- Two of these cross the underside of a welded sheet-steel cabinet, and each passes the cabinet's weight to two castors.
- The cabinet's side panels are 796.2 apart inside; the part is joined to them and to the sheet edges resting on it.
- Datum: middle of the cabinet's width, on the underside of those sheets.
- Castors: M12 stems, 15 long, pointing up at x = ±327. Each has a flat shoulder that tightens against the part from below. The wheel swivels, and meets the floor 28 mm from the stem's axis.
- 10 mm is free above the datum plane at each stem.
- Worst load: 1,400 N on one castor, when an uneven floor unloads another.
- Laboratory floor, with occasional spills and ethanol.
- 400 a year.

Each stem stands 71 mm inboard of the side panel, and the wheel can swivel to push up another 28 mm further in, so the part bends most at the stem hole. I take S235 flat bar, 50 x 12, sawn to 796.2. With the 12 mm hole taken out, the section there is 38 x 12² / 6 = 912 mm³, and 1,400 N x 99 mm gives 152 MPa, about 65% of yield.

The thickness also holds the thread. M12 tapped straight through gives nearly seven turns, so no nut has to be reached inside the closed cabinet. The last 3 mm of the stem stands into the free space above.

A folded channel would be lighter but would need welded nuts. Flat bar only has to be sawn, drilled and tapped. Its edges are brushed, and it is powder coated together with the welded frame, with both threads plugged.

The part in OpenSCAD (millimetres):

```openscad
// Castor rail.

$fn = 96;

T_FRAME = 1.9;
WIDTH = 800;
RAIL_W = 50;
RAIL_T = 12;
CASTOR_X = 327;
SIDES = [-1, 1];
eps = 0.01;

module holes(d, places, depth = 30, top = 0) {
    for (p = places)
        translate([p[0], p[1], top - depth])
            cylinder(d = d, h = depth + eps);
}

module rail() {
    difference() {
        translate([-(WIDTH - 2 * T_FRAME) / 2, -RAIL_W / 2, -RAIL_T])
            cube([WIDTH - 2 * T_FRAME, RAIL_W, RAIL_T]);
        holes(12, [for (s = SIDES) [s * CASTOR_X, 0]]);
    }
}

rail();
```
